It carries one track and its motor on the robot's left side. Datum: floor, robot's middle, halfway between the wheels; x outward, y back. Places are (y, z).

- Chassis bosses at x 45.7, torso wall at 50, screws of 2.6 in 5.6 wells to x 47.7: (-24, 57), (24, 57), (-14, 36). At the first two, a cover's wall is clamped from 50 to 52.4.
- Motor face at x 54.5, axis (21.2, 36.5): 7 mm nose, two M3 holes 17 apart along y.
- Steel pins 4 x 50 from x 55.5: wheels (±38, 25), rollers (0, 18). Wheel hubs start at x 62, rollers at 66.
- Outer plate at x 103: screws (±42, 57), (0, 39).
- Gears, tip radius 15.2 at (38, 25) and 6.8 at the motor, need dust protection up to a web at x 65.5. It turns about (38, 25); its rim has radius 21.4 and is rounded by 3.
- Sensor leads cross above the belt, whose top is at z 50, to a 9 x 5 plug at (13.5, 57).

Load: 18 N at x 80.5. 30,000 a year.

One PC-ABS moulding holds motor and axles, because the gears' centre distance must not depend on a joint. Its base is a 2 mm plate at x 54.5.

The pins press into 3.96 holes with 3 mm of grip, in bosses that end 0.3 short of hubs and rollers. Three posts run out to the plate at x 103, cored from behind so that they do not sink.

Toward the torso stand three feet. Two stop at x 52.4 and clamp the cover, and the third reaches the torso at 50. Spigots on them enter the screw wells and locate the pod. The load's lever to the chassis is 34.8, so the lower screw, 21 below the others, sees 18 x 34.8 / 21 = 30 N.

A 1.2 mm wall surrounds both gears and ends 0.7 short of the turning web. The web closes it only out to 21.4 from the wheel's axis, but the motor's gear reaches 20.4 + 6.8 = 27.2, so the web alone leaves its outer 5.8 open to dirt. A flat lid closes that corner. It is a piece of its own, asked of the wheel's designer: 0.8 ABS sheet with the wall's outline, cut to a radius of 20.5 about the wheel's axis, where it clears the web's rounded rim by 0.6. Two pegs of 2 inside the wall, at (15, 28.5) and (13.7, 41.2), enter 2.2 holes in the lid and place it. It is glued to the wall's edge once the motor's gear is on, and before the wheel, whose rim overhangs it. Turned over, it fits the right side too. A trough, 23 wide inside, runs 2 above the belt and carries the leads. All of it is drawn along x, without slides.

The model, in FreeCAD:

```python
"""Track frame left."""

import math
import FreeCAD as App
import Part
from FreeCAD import Vector


def rect(u0, u1, v0, v1, radius=0):
    """The corners of a rectangle, each with its radius, counterclockwise."""
    return ((u0, v0, radius), (u1, v0, radius), (u1, v1, radius), (u0, v1, radius))


def both_sides(*half):
    """The corners of a symmetric outline, from those of its right half, bottom to top."""
    return (*half, *((-u, v, radius) for u, v, radius in half[::-1] if u))


WALL = 2.4
DRAFT = 0.6
CORNER = 1  # inside radius between two walls of 2; outside it is one wall more
SEAM = 0.25  # gap between two covers
PILOT = 2.1
CLEAR = 2.9
WELL_D = 5.6
TUBE_D = 8.2
PILOT_DEPTH, SEAT = 7, 2  # SEAT: plastic under a screw's head
POST_D, POST_CORE = 6.6, 3.4  # long bosses, and their cores
SOCKET_SIZE = (9, 5)  # of the snap-in plugs and sockets
TRACK_X = 80.5
END_PLAY = 0.3
WHEEL_Y, WHEEL_Z = 38, 25
DRUM_R = 21.5
HUB_END = 16.5
FLANGE = 2  # of a wheel's bush
ROLLER_R, ROLLER_END = 14.5, 14.5
ROLLER_Z = WHEEL_Z - DRUM_R + ROLLER_R
PIN_D = 4
PIN_X = 55.5
PIN_PRESS = 3.96
DRIVE_MODULE = 0.8
PINION_TEETH = 15
WHEEL_TEETH = 36
MOTOR_Z = 36.5
MOTOR_Y = WHEEL_Y - math.sqrt((DRIVE_MODULE * (PINION_TEETH + WHEEL_TEETH) / 2) ** 2 - (MOTOR_Z - WHEEL_Z) ** 2)
MOTOR_HOLES = 17
MOTOR_NOSE = 7
GEAR_CASE = ((53.9, 9.1, 15.8), (53.9, 43.9, 15.8), (9.2, 43.9, 7), (9.2, 31.3, 6), (31.4, 9.1, 15.8))  # inside; it keeps dirt from the gears and the belt off them
CASE_WALL, CASE_END = 1.2, 64.8  # it ends 0.7 short of the gear drum's web, which covers it as far as the drum's rim; a lid of 0.8, glued to its edge, covers the rest
LID_PEGS, LID_PEG_D = ((15, 28.5), (13.7, 41.2)), 2  # they place that lid, clear of the motor's gear and screws
FRAME_X, PLATE_X, PLATE = 54.5, 103, 2  # inner faces of the track frame and of its outer plate
FRAME_EDGE = both_sides((30, 14.4, 10), (47, 20, 6), (47, 62.5, 5))
AXLES = ((-WHEEL_Y, WHEEL_Z), (WHEEL_Y, WHEEL_Z), (0, ROLLER_Z))
TRACK_SCREWS = ((-24, 57), (24, 57), (-14, 36))
TRACK_POSTS = ((-42, 57), (42, 57), (0, 39))
POD_SOCKET = (13.5, 57)
LEAD_TROUGH = ((-6.2, 52, 3.2), (21.2, 52, 3.2), (21.2, 61, 0), (19, 61, 0), (19, 54.2, CORNER), (-4, 54.2, CORNER), (-4, 61, 0), (-6.2, 61, 0))  # at its root; it carries the sensors' leads over the belt
TORSO_X = 50
CHASSIS_BOSS_X = 45.7


def contour(corners, level, grow=0.0):
    """Lines and arcs round the corners (y, z, radius), grown all round, in the plane x = level."""
    points, turns = [Vector(u, v, 0) for u, v, _ in corners], []
    for k, p in enumerate(points):
        a = (p - points[k - 1]).normalize()
        b = (points[(k + 1) % len(points)] - p).normalize()
        turn = math.atan2(a.cross(b).z, a.dot(b))
        out = Vector(a.y + b.y, -a.x - b.x, 0).normalize()
        p, way = p + out * (grow / math.cos(turn / 2)), math.copysign(1, turn)
        radius = corners[k][2] and max(corners[k][2] + grow * way, 0.3)
        leg, sag = radius * math.tan(abs(turn) / 2), radius * (1 / math.cos(turn / 2) - 1)
        turns.append([Vector(level, q.x, q.y) for q in (p - a * leg, p - out * (way * sag), p + b * leg)])
    edges = []
    for k, turn in enumerate(turns):
        edges.append(Part.LineSegment(turns[k - 1][2], turn[0]).toShape())
        if corners[k][2]:
            edges.append(Part.Arc(*turn).toShape())
    return Part.Wire(edges)


def block(corners, start, end, draft=0.0, grow=0.0):
    """An outline extruded from start to end; with draft, it narrows toward the end."""
    first = contour(corners, start, grow)
    if not draft:
        return Part.Face(first).extrude(Vector(end - start, 0, 0))
    last = contour(corners, end, grow - lean(abs(end - start), draft))
    return Part.makeLoft([first, last], True, True)


def pins(places, d, tip, root, draft=DRAFT):
    """Bosses or holes of diameter d at the tip, which widen by the draft toward the root."""
    length, way = abs(root - tip), Vector(math.copysign(1, root - tip), 0, 0)
    if not draft:
        return [Part.makeCylinder(d / 2, length, Vector(tip, y, z), way) for y, z in places]
    return [Part.makeCone(d / 2, d / 2 + lean(length, draft), length, Vector(tip, y, z), way) for y, z in places]


def holes(places, d, start, end):
    return pins(places, d, start, end, 0)


def pilots(places, mouth, bottom):
    """Holes for thread-forming screws, with draft."""
    return pins(places, PILOT - lean(abs(mouth - bottom)), bottom, mouth)


def lean(length, degrees=DRAFT):
    return length * math.tan(math.radians(degrees))


def lead_in(places, d, mouth, way, size=0.5):
    """The chamfer of a hole of diameter d, which runs that way from its mouth."""
    return pins(places, d - 0.2, mouth + way * (size + 0.1), mouth - way * 0.1, 45)


def round_socket(grow=0.0, u=0, v=0):
    wide, thick = SOCKET_SIZE
    return rect(u - wide / 2 - grow, u + wide / 2 + grow, v - thick / 2 - grow, v + thick / 2 + grow)


def make_track_frame_left():
    face, wheel_end, roller_end = FRAME_X + PLATE, TRACK_X - HUB_END - FLANGE - END_PLAY, TRACK_X - ROLLER_END - END_PLAY

    frame = block(FRAME_EDGE, FRAME_X, face)
    frame = frame.fuse(block(GEAR_CASE, CASE_END, face, draft=-DRAFT, grow=CASE_WALL)).removeSplitter()
    frame = frame.cut(block(GEAR_CASE, face + 1.4, CASE_END, draft=-DRAFT))
    frame = frame.cut(block(GEAR_CASE, face, face + 1.4).common(block(FRAME_EDGE, face, CASE_END, grow=-1.5)))

    frame = frame.fuse(pins(LID_PEGS, LID_PEG_D, CASE_END + 0.6, face))
    frame = frame.fuse(block(LEAD_TROUGH, face, PLATE_X - SEAM, draft=DRAFT))
    frame = frame.fuse(pins(AXLES[:2], 8, wheel_end, face) + pins(AXLES[2:], 7.6, roller_end, face))
    frame = frame.fuse(pins(TRACK_POSTS, POST_D, PLATE_X - 0.6, face) + pins(TRACK_POSTS, POST_D - 1.2, PLATE_X, PLATE_X - 0.6, draft=45))
    frame = frame.fuse(pins(TRACK_SCREWS[:2], TUBE_D, TORSO_X + WALL, FRAME_X) + pins(TRACK_SCREWS[2:], TUBE_D, TORSO_X, FRAME_X))  # feet
    frame = frame.fuse(pins(TRACK_SCREWS, WELL_D - 0.3, CHASSIS_BOSS_X + SEAT + 0.4, FRAME_X))  # spigots
    frame = frame.removeSplitter()

    frame = frame.cut(holes(AXLES, PIN_PRESS, PIN_X, PIN_X + 3) + pins(AXLES, PIN_PRESS, PIN_X + 3, TRACK_X))
    frame = frame.cut(lead_in(AXLES[:2], PIN_D, wheel_end, -1, 0.3) + lead_in(AXLES[2:], PIN_D, roller_end, -1, 0.3))
    frame = frame.cut(pins(TRACK_SCREWS, CLEAR - 0.1, FRAME_X, 40) + holes(TRACK_SCREWS, CLEAR - 0.1, FRAME_X, face))
    frame = frame.cut(pilots(TRACK_POSTS, PLATE_X, PLATE_X - PILOT_DEPTH) + pins(TRACK_POSTS, POST_CORE, PLATE_X - PILOT_DEPTH, FRAME_X))
    frame = frame.cut(holes([(MOTOR_Y, MOTOR_Z)], MOTOR_NOSE + 0.1, FRAME_X, face) + [block(round_socket(0.1, *POD_SOCKET), FRAME_X, face)])
    frame = frame.cut(holes([(MOTOR_Y + k * MOTOR_HOLES / 2, MOTOR_Z) for k in (-1, 1)], 3.3, FRAME_X, face))
    return frame.removeSplitter()


result = make_track_frame_left()
Part.show(result)
```
